Eleven cables and hoses, 6 to 14 mm thick, come up through a robot's slew axis and fan out to the motors. Where they leave the tube we need a ring that keeps their rubber grommet from creeping out and spares any cable that leans on the edge.

Datum is the machined iron roof, z up. The tube's collar stands on it, Ø112 and 4 mm high. The grommet sits in a Ø93 bore in the tube with its top at z 3. The outermost cable reaches a circle of Ø74. The roof is 17 mm thick around the tube and can be tapped. A motor mount leaves you Ø145.

The cables only push by hand force, but they move in every cycle. It must come off when the harness is changed. Yearly need: 600.

The ring has to overlap the grommet yet stay off the cables. A bore of Ø88 laps over the Ø93 grommet by 2.5 mm all round and leaves 7 mm to the outermost cable. From z 6 upward the bore opens in two bevels to Ø100, so a leaning cable meets a flared mouth instead of a square edge.

Underneath, a recess of Ø112.4, 4 deep, drops over the tube's collar and centres the ring. Outside it is Ø132, enough for four M5 screws on Ø120 into the roof, and 12 mm high. Four screws are quickly undone when the harness is changed.

The loads are small, so I turn it from aluminium tube, which wastes little metal in the middle. The holes are then drilled, and tumbling takes off burrs that would cut a cable.

The part in FreeCAD (millimetres):

```python
"""Tube mouth."""

import math
import FreeCAD as App
import Part
from FreeCAD import Vector


def polar(radius, angle, centre=(0, 0)):
    return centre[0] + radius * math.cos(math.radians(angle)), centre[1] + radius * math.sin(math.radians(angle))


def ring(d, count, first=0):
    return [polar(d / 2, first + 360 * k / count) for k in range(count)]


CLEAR = {3: 3.4, 4: 4.5, 5: 5.5, 6: 6.6, 8: 9, 10: 11, 12: 13.5, 16: 17.5, 20: 22}

TUBE = 100
TUBE_WALL = 6
TUBE_COLLAR = (112, 4)
MOUTH = 132
MOUTH_SCREWS = ring(120, 4, 45)
TUBE_BORE = TUBE - 2 * TUBE_WALL
MOUTH_HIGH = 12
MOUTH_PROFILE = [(TUBE_BORE / 2, TUBE_COLLAR[1]), (TUBE_COLLAR[0] / 2 + 0.2, TUBE_COLLAR[1]), (TUBE_COLLAR[0] / 2 + 0.2, 0), (MOUTH / 2, 0), (MOUTH / 2, MOUTH_HIGH - 1), (MOUTH / 2 - 1, MOUTH_HIGH), (TUBE_BORE / 2 + 6, MOUTH_HIGH),
                 (TUBE_BORE / 2 + 1.5, MOUTH_HIGH - 2), (TUBE_BORE / 2, MOUTH_HIGH - 6)]
MOUTH_CUTS = [Part.makeCylinder(CLEAR[5] / 2, MOUTH_HIGH + 2, Vector(x, y, -1)) for x, y in MOUTH_SCREWS]

points = [Vector(r, 0, z) for r, z in MOUTH_PROFILE]
profile = Part.Face(Part.makePolygon(points + points[:1]))
piece = profile.revolve(Vector(0, 0, 0), Vector(0, 0, 1), 360)

result = piece.cut(MOUTH_CUTS)
Part.show(result)
```
